This part joins a gas purifier's pressure vessel to its pipes. Datum: the axis, at the plane where the shell's 50.8 mm rim stops; up is positive, pipes run along X.

- Shell: 1-1/2-16 UN-2B thread down to -13.5; sealing bore 34.93 mm from -18.7 to -26.
- Housing O-ring: 29.82 × 2.62 mm.
- Cartridge, pushed in blind: 12.62 mm nipple, tapered to 10.9 at its tip, which seats at +6. Its O-ring needs a 12.7 mm bore. A 22 mm neck spans -12.8 to -26.8; the 31 mm body starts at -26.2.
- Raw gas passes outside the cartridge; dry gas returns through the nipple's 5.5 mm bore.
- Pipes: two 1/4 NPT males in line.
- Bracket on top: #10-32 screws at (-12.7, -12.7) and (12.7, 12.7).
- Spanner: 38.1 mm.
- 207 bar; 20 kN pull from the shell.
- 1,500 a year; no taper tap available.

Two gas paths, a pressure thread and a blind socket must share one small body. I turn it from brass C360, which cuts clean threads, and nickel-plate it.

A 20 mm height leaves 2.8 mm between each port's 14.4 mm countersink and the top and bottom faces. The taper threads are turned 12 mm deep, with drilled room behind them for the tool.

The boss is 25 mm long, so gas escapes through a 1.2 mm gap above the cartridge body. Its 26 mm chamber holds the neck within 2 mm of the axis, and the socket's 15.6 mm funnel catches the tip up to 2.3 mm off. The boss wall is 4.4 mm above the O-ring groove, for 73 MPa of hoop stress at 207 bar. A 30.81 mm groove root squeezes the ring by 21%.

Raw gas drops through a 4.5 mm hole, 10.5 mm off the axis and clear of the socket. Dry gas rises through a 5.5 mm hole on the axis. The bracket holes are blind.

The part in FreeCAD (millimetres):

```python
"""Head. Origin: the middle of the shoulder that stops the shell."""

from math import atan2, degrees, radians, sqrt, tan
import FreeCAD as App
import Part
from FreeCAD import Vector

BODY_D = 50.8
EDGE = 0.4  # broken edges
DRILL_POINT = 140
HEAD_H, TOP_CHAMFER = 20, 0.6
FLATS, FLAT_H, FLAT_R = 38.1, 14, 1  # 1-1/2 in spanner
PORT_Z = HEAD_H / 2
PORT_TAPER = 1 / 16
PORT_D = 13.68
PORT_SINK = 14.4
PORT_DRILL, PORT_THREAD_L, PORT_DEPTH = 10.7, 12, 16.5
MOUNT_XY, MOUNT_SINK = 12.7, 5.8
MOUNTS = [(-MOUNT_XY, -MOUNT_XY), (MOUNT_XY, MOUNT_XY)]
MOUNT_D = 4.83
MOUNT_DRILL = 4.05
MOUNT_THREAD_L, MOUNT_DEPTH = 8, 11
INLET_D, INLET_X, OUTLET_D = 4.5, -10.5, 5.5  # gas passages
OUTLET_TOP = PORT_Z + 3
BOSS_D = 37.95  # class 2A crest, 37.82 to 38.06 once plated
RELIEF_W = 3.2
BOSS_RELIEF_D = 35.8
BOSS_L, BOSS_THREAD_L = 25, 15
PLENUM_D, PLENUM_L = 26, 22  # inlet chamber in the boss
CEILING = PLENUM_L - BOSS_L
NOSE_D = 34.85
GROOVE_D, GROOVE_W, GROOVE_AT, GROOVE_EDGE = 30.81, 3.6, 22, 0.15
SOCKET_D, SOCKET_L, SOCKET_LEAD, FUNNEL_ANGLE = 12.7, 9, 2.5, 30
SOCKET_MOUTH_D = SOCKET_D + 2 * SOCKET_LEAD * tan(radians(FUNNEL_ANGLE))
SOCKET_Z = CEILING + SOCKET_L
X, Y, Z = Vector(1, 0, 0), Vector(0, 1, 0), Vector(0, 0, 1)


def point_length(d):
    """How far a drill's point runs on past its full diameter."""
    return d / 2 / tan(radians(DRILL_POINT / 2))


def half(*corners):
    """The half section of a turned piece, from (diameter, height) corners."""
    points = [Vector(d / 2, 0, z) for d, z in corners]
    return Part.Face(Part.makePolygon(points + points[:1]))


def turned(*corners):
    """A piece turned about the z axis, from (diameter, height) corners."""
    return half(*corners).revolve(Vector(), Z, 360)


def drilling(d, depth, mouth=None):
    """The room of a blind hole that goes down from the origin."""
    return turned((0, 0), *(mouth or [(d, 0)]), (d, -depth), (0, -depth - point_length(d)))


def tapping(d, length, drill, depth, sink, taper=0):
    """The room of a countersunk, threaded blind hole."""
    sunk = (sink - d) / (2 - taper)
    return drilling(drill, depth, [(sink, 0), (d - taper * sunk, -sunk), (d - taper * length, -length), (drill, -length)])


def groove(d, root, width, z):
    """The corners of an O-ring groove with broken edges, going up."""
    side = [(d, width / 2 + GROOVE_EDGE), (d - 2 * GROOVE_EDGE, width / 2), (root, width / 2)]
    return [(x, z - h) for x, h in side] + [(x, z + h) for x, h in reversed(side)]


def flatted():
    """The body's outline at the wrench flats, with rounded corners."""
    r = BODY_D / 2
    y = FLATS / 2 - FLAT_R
    x = sqrt((r - FLAT_R) ** 2 - y ** 2)
    a = degrees(atan2(y, x))

    def arc(radius, cx, cy, start, end):
        return Part.makeCircle(radius, Vector(cx, cy, HEAD_H), Z, start, end)

    def flat(x1, x2, fy):
        return Part.makeLine(Vector(x1, fy, HEAD_H), Vector(x2, fy, HEAD_H))

    return Part.Face(Part.Wire([
        arc(r, 0, 0, -a, a),
        arc(FLAT_R, x, y, a, 90),
        flat(x, -x, FLATS / 2),
        arc(FLAT_R, -x, y, 90, 180 - a),
        arc(r, 0, 0, 180 - a, 180 + a),
        arc(FLAT_R, -x, -y, 180 + a, 270),
        flat(-x, x, -FLATS / 2),
        arc(FLAT_R, x, -y, 270, 360 - a),
    ]))


port = tapping(PORT_D, PORT_THREAD_L, PORT_DRILL, PORT_DEPTH, PORT_SINK, PORT_TAPER)
mount = tapping(MOUNT_D, MOUNT_THREAD_L, MOUNT_DRILL, MOUNT_DEPTH, MOUNT_SINK)
cross = drilling(OUTLET_D, BODY_D / 2)
inlet = drilling(INLET_D, PORT_Z - CEILING)
outlet = drilling(OUTLET_D, OUTLET_TOP - CEILING)

# Body with its wrench flats
body = Part.makeCylinder(BODY_D / 2, HEAD_H - FLAT_H)
body = body.makeChamfer(EDGE, [e for e in body.Edges if e.CenterOfMass.z < 0.01])
top = flatted().extrude(Vector(0, 0, -FLAT_H))
top = top.makeChamfer(TOP_CHAMFER, [e for e in top.Edges if e.CenterOfMass.z > HEAD_H - 0.01])
head = body.fuse(top).removeSplitter()

# Hollow boss, with grooved nose, thread and relief
boss = turned((0, 0), (0, CEILING), (PLENUM_D, CEILING),
              (PLENUM_D, EDGE - BOSS_L), (PLENUM_D + 2 * EDGE, -BOSS_L),
              (NOSE_D - 2 * EDGE, -BOSS_L), (NOSE_D, EDGE - BOSS_L),
              *groove(NOSE_D, GROOVE_D, GROOVE_W, -GROOVE_AT),
              (NOSE_D, -BOSS_THREAD_L), (BOSS_D, (BOSS_D - NOSE_D) / 2 - BOSS_THREAD_L),
              (BOSS_D, -RELIEF_W), (BOSS_RELIEF_D, -RELIEF_W), (BOSS_RELIEF_D, 0))
head = head.fuse(boss).removeSplitter()

# Cartridge socket with its funnel
head = head.cut(turned((0, CEILING), (SOCKET_MOUTH_D, CEILING), (SOCKET_D, CEILING + SOCKET_LEAD),
                       (SOCKET_D, SOCKET_Z), (0, SOCKET_Z)))

# Inlet at -x
head = head.cut(port.rotated(Vector(), Y, -90).translated(Vector(-BODY_D / 2, 0, PORT_Z)))

# Outlet at +x, drilled on to the axis
head = head.cut([s.rotated(Vector(), Y, 90).translated(Vector(BODY_D / 2, 0, PORT_Z)) for s in (port, cross)])

# Both upright passages
head = head.cut(outlet.rotated(Vector(), X, 180).translated(Vector(0, 0, CEILING)))
head = head.cut(inlet.rotated(Vector(), X, 180).translated(Vector(INLET_X, 0, CEILING)))

# Bracket holes
head = head.cut([mount.translated(Vector(x, y, HEAD_H)) for x, y in MOUNTS])

result = head
Part.show(result)
```
